- Holds the bearing on one side of a robot's wrist, in a prong of the forearm. Datum: wrist axis and the seat in the prong, outward positive.
- Prong: bore 58, recess 72.6 across and 7 deep down to the seat, six M3 threads on a 65 circle.
- A gear cartridge 56 across goes in through that bore before this part does.
- Bearing 25 x 37 x 7, from -3 to +4. Its inner ring slides on a journal that turns with the wrist, and an 8 mm shaft runs on outward through the middle.
- A pulley turns from +8.5 outward; a cover lies on the prong at +7.
- A 4 mm setting pin passes at radius 32.5, midway between two screws.
- Radial load 650 N: the forearm's 42 Nm peak across a 65 mm fork.
- 600 a year.

The cartridge needs a 56 mm way in and the bearing is only 37 across, so the bearing sits in a removable flanged ring. All its working surfaces are round about one axis, which makes it a turned part. In 6061 it carries 650 N easily.

A spigot 3 mm long centres it in the prong's 58 bore, and the 72 flange lies on the seat. The bearing is pressed in from the inner end against a lip with a 33 mm hole. The outer ring is the tight one because the inner has to slide on its journal.

The flange is 5 mm thick. A low M3 button head adds 1.65, so the screws stay under the cover plane at 7. The boss over the bearing ends at 6.5, which leaves 2 mm to the pulley. The pin's hole is drilled 4.2, because the pin locates in the parts behind and must not bind here. That leaves it 0.1 a side, but the 3.4 screw holes let the ring turn by 0.2 either way at the same radius. So the six screws are tightened with the pin in place, and it must still slide freely afterwards.

The part in FreeCAD (millimetres):

```python
"""Bearing housing."""

import math
import FreeCAD as App
import Part
from FreeCAD import Vector

CLEAR = {3: 3.4, 4: 4.5, 5: 5.5, 6: 6.6, 12: 13.5}
LEAD_IN = 0.5
SLIP = 0.04
PRESS = 0.03
ZERO_PIN = 4  # a pin through two links finds the zero of their axis
J5_ZERO = (32.5, 150)
FORK_SEAM = 46
FORK_SEAT = 39
WRIST_SEAT = 24
HOUSING_D, HOUSING_FLANGE, HOUSING_T, HOUSING_BOLTS = 58, 72, 5, (65, 6, 3)  # of the trunnion's bearing
B6805_D, B6805_WIDE = 37, 7


def polar(radius, angle):
    return radius * math.cos(math.radians(angle)), radius * math.sin(math.radians(angle))


def ring(pcd, count):
    """A bolt circle. Four or eight holes straddle the axes, six start on one."""
    start = 0 if count == 6 else 180 / count
    return [polar(pcd / 2, start + k * 360 / count) for k in range(count)]


def broken(profile):
    """A lathe profile of (radius, z) with each third value, a chamfer, worked in."""
    out = []
    for before, here, after in zip(profile[-1:] + profile[:-1], profile, profile[1:] + profile[:1]):
        if len(here) == 2:
            out.append(here)
            continue
        for other in (before, after):
            part = here[2] / math.dist(here[:2], other[:2])
            out.append(tuple(a + (b - a) * part for a, b in zip(here[:2], other[:2])))
    return out


def half_section(profile):
    points = [Vector(r, 0, z) for r, z in broken(profile)]
    return Part.Face(Part.makePolygon(points + points[:1]))


def drilled(d, top, deep, spots):
    return [Part.makeCylinder(d / 2, deep, Vector(x, y, top - deep)) for x, y in spots]


def eye(d):
    """Radius of an N7 seat for an outer ring."""
    return (d - PRESS / 2) / 2


TRUNNION_SHOULDER = 12
HOUSING_SEAT, HOUSING_TOP = WRIST_SEAT + TRUNNION_SHOULDER + B6805_WIDE - FORK_SEAT, FORK_SEAM - FORK_SEAT - 0.5
HOUSING = [(16.5, HOUSING_SEAT), (eye(B6805_D), HOUSING_SEAT), (eye(B6805_D), -3, LEAD_IN),
           ((HOUSING_D - SLIP) / 2, -3, LEAD_IN), ((HOUSING_D - SLIP) / 2, 0), (HOUSING_FLANGE / 2, 0, 0.3),
           (HOUSING_FLANGE / 2, HOUSING_T, 0.3), (23, HOUSING_T), (23, HOUSING_TOP, LEAD_IN), (16.5, HOUSING_TOP, 0.3)]
HOUSING_PIN_AT = polar(J5_ZERO[0], -J5_ZERO[1])

pcd, count, thread = HOUSING_BOLTS
HOUSING_CUTS = drilled(CLEAR[thread], HOUSING_T, HOUSING_T + 0.5, ring(pcd, count))
HOUSING_CUTS += drilled(ZERO_PIN + 0.2, HOUSING_T, HOUSING_T + 0.5, [HOUSING_PIN_AT])

piece = half_section(HOUSING).revolve(Vector(0, 0, 0), Vector(0, 0, 1), 360)

result = piece.cut(HOUSING_CUTS)
Part.show(result)
```
